This is the lower of two parallel plates, 61 mm apart, that form the centre of a lifter's frame. Zero is its centre, and everything is symmetrical about x and y.

- Four arm sockets run at 45°, from (91, 84) to (162, 154). Each has two walls, 6 mm thick and 61 mm apart inside.
- Two ribs, 6 mm thick and 208 mm long in y, stand at x = ±65 to ±71.
- Two air blocks sit on top, with M5 threads at (±16, ±125). Their outer faces are at y = ±150, x within ±45. Couplings of 25 mm diameter leave there, centred 10 mm above the plate, and must clear it.
- After the frame is joined, a spindle comes up from below. Its flange is 100 mm across, with hose nipples 120 mm over their tips in x and under 10 mm wide.

The spindle brings in 1.4 kN·m. Underside flush; outdoors; 60 a year.

The two plates work as the flanges of a beam. With 8 mm plates their middles are 69 mm apart, so 1.4 kN·m becomes 20 kN in each. The narrowest section, beside the hatch, is 176 × 8 mm, which gives 14 MPa. I use S355, which welds well to walls and ribs.

The outline has four wings, one under each socket. A wing's end is 85 mm wide over socket walls that measure 73, leaving a ledge for welds. Between the wings the edge comes in to 150 mm, and in y that brings it level with the air blocks, so the couplings hang clear.

The opening is a 110 mm circle crossed by a slot of 124 × 14, so the spindle passes with its nipples already fitted. Four 5.5 mm holes for the M5 screws are countersunk from below to keep the underside flush. Everything except these four holes is one laser cut.

The part in CadQuery (millimetres):

```python
"""Bottom plate, centred in x and y; z = 0 is its underside."""

import cadquery as cq

CENTRE_T = 8
CENTRE_QUARTER = [(150, 83, 40), (197, 129, 4), (137, 189, 8), (60, 150, 60)]
CENTRE_HATCH, HATCH_SLOT = 110, (124, 14)  # passes the spindle with its nipples already on
MANIFOLD_Y = 135
MANIFOLD_SCREWS = [(-16, 10), (16, 10)]


def centre_plate():
    half = [(x, -y) for x, y, _ in CENTRE_QUARTER[::-1]] + [(x, y) for x, y, _ in CENTRE_QUARTER]
    points = half + [(-x, -y) for x, y in half]
    plate = cq.Workplane("XY").polyline(points).close().extrude(CENTRE_T)
    for x, y, radius in CENTRE_QUARTER:
        plate = (
            plate.edges("|Z")
            .filter(lambda e: abs(abs(e.Center().x) - x) < 0.01 and abs(abs(e.Center().y) - y) < 0.01)
            .fillet(radius)
        )
    return plate


BOTTOM_SCREWS = [(x, s * (MANIFOLD_Y - y)) for s in (-1, 1) for x, y in MANIFOLD_SCREWS]

hatch = (
    cq.Workplane("XY")
    .circle(CENTRE_HATCH / 2)
    .extrude(CENTRE_T)
    .union(cq.Workplane("XY").slot2D(*HATCH_SLOT).extrude(CENTRE_T))
)

result = (
    centre_plate()
    .cut(hatch)
    .faces("<Z")
    .workplane(origin=(0, 0, 0))
    .pushPoints(BOTTOM_SCREWS)
    .cskHole(5.5, 11.2, 90)  # ISO 10642 M5
)
```
